Behind a slowly turning shaft we need a plate for its gearmotor and two sensors. Take the shaft's axis as zero, y up. The motor's axis is at (0, -60): pilot Ø25, 2 high, four M4 threads, 8 deep, on Ø35 at 45°. It weighs 0.8 kg, is 115 long behind the plate, and reacts 2.7 N·m. Its gear takes the motor's shaft from 6 mm in front of the mounting face; the teeth, at a pitch radius of 15, mesh 22 in front of that face. Three posts with M5 threads end at the plate's front, at (±42, -42) and (0, 60). On the front sit an angle sensor, with M3 screws at (±9, 0), and a home sensor, with screws at (±9, 36). Both have feet 3 thick, and screws 8 long are stocked. Gear mesh depends on the motor's place relative to the posts. Dry bay, 150 a year.

Pilot bore and post holes come from one clamping, and the 5.5 mm post holes leave 0.25 of play to set the gear mesh by. It is milled from 6061 and anodised.

The gear starts 6 mm from the motor's face, so the plate can be 5 thick with 1 to spare. Five also suits the screws: an M3 × 8 through a 3 mm foot fills the thread and ends flush, and an M4 × 12 goes 7 into the motor's 8.

The load is small. The motor's weight acts about 57 behind the plate, 7.8 N × 57 = 0.45 N·m, and the three posts spread that and the 2.7 N·m. The gear's teeth push harder: 2.7 N·m at a radius of 15 is 180 N sideways, and 22 in front of the mounting face that makes 4.0 N·m. If a strip of the plate only 40 wide took all of it, the stress would be 4000 / (40 × 5² / 6) = 24 MPa, a tenth of what 6061-T6 bears.

The outline is a six-sided shape drawn round the holes, with 8 mm corners. It keeps roughly 10 mm from each post's centre to the edge and leaves out the rest of the rectangle. The Ø25 bore takes the pilot and lets the motor's shaft through.

CAD program (build123d, mm):

```python
"""Motor plate. Its front faces +z and lies at z = -90; the motor sits on the back, at z = -95."""

import math
from build123d import *

MOTOR_PILOT = 25
MOTOR_SCREWS = [(17.5 * math.cos(math.radians(a)), 17.5 * math.sin(math.radians(a))) for a in (45, 135, 225, 315)]
MODULE = 1
WHEEL_TEETH = 90
PINION_TEETH = 30
MOTOR_DROP = MODULE * (WHEEL_TEETH + PINION_TEETH) / 2
PLATE_Z = (-95, -90)
PLATE_POSTS = [(-42, -42), (42, -42), (0, 60)]
FLAG_R = 36
HOME_SCREWS = [(-9, 0), (9, 0)]
CLEAR = {3: 3.4, 4: 4.5, 5: 5.5, 6: 6.6, 8: 9, 12: 12.5}


def rod(d, start, end, at=((0, 0),), along="z", mode=Mode.ADD):
    """Cylinders along an axis; at holds their other two coordinates."""
    middle = (start + end) / 2
    places = [{"x": Pos(middle, u, v) * Rot(0, 90, 0), "y": Pos(u, middle, v) * Rot(90, 0, 0), "z": Pos(u, v, middle)}[along] for u, v in at]
    with Locations(*places):
        Cylinder(d / 2, abs(end - start), mode=mode)


def bore(d, start, end, at=((0, 0),), along="z"):
    rod(d, start, end, at, along, Mode.SUBTRACT)


def about(centre, pattern, turn=0):
    """A pattern of points, turned and set about a centre."""
    c, s = math.cos(math.radians(turn)), math.sin(math.radians(turn))
    return [(centre[0] + x * c - y * s, centre[1] + x * s + y * c) for x, y in pattern]


def outline(*corners):
    """A polygon whose corners are (x, y) or (x, y, radius)."""
    with BuildSketch() as sketch:
        Polygon(*[c[:2] for c in corners], align=None)
        for x, y, radius in (c for c in corners if len(c) == 3):
            fillet(sketch.vertices().sort_by_distance((x, y, 0))[0], radius)
    return sketch.sketch


def both_sides(*corners):
    """The corners of a right half, and their mirror images."""
    return [*corners, *[(-c[0], *c[1:]) for c in reversed(corners)]]


def prism(sketch, start, end, along="z", mode=Mode.ADD):
    """Extrudes a sketch drawn in the other two coordinates."""
    plane, way = {"x": (Plane.YZ.offset(start), (1, 0, 0)), "y": (Plane.XZ.offset(-start), (0, 1, 0)), "z": (Plane.XY.offset(start), (0, 0, 1))}[along]
    extrude(plane * sketch, amount=end - start, dir=way, mode=mode)


(x, low), (_, high) = PLATE_POSTS[1], PLATE_POSTS[2]
with BuildPart() as part:
    prism(outline(*both_sides((24, -MOTOR_DROP - 25, 8), (x + 11, low - 2, 8), (16, high + 9, 8))), *PLATE_Z)
    bore(MOTOR_PILOT, *PLATE_Z, [(0, -MOTOR_DROP)])
    bore(CLEAR[4], *PLATE_Z, about((0, -MOTOR_DROP), MOTOR_SCREWS))
    bore(CLEAR[5], *PLATE_Z, PLATE_POSTS)
    bore(3, *PLATE_Z, HOME_SCREWS + about((0, FLAG_R), HOME_SCREWS))

result = part.part
```
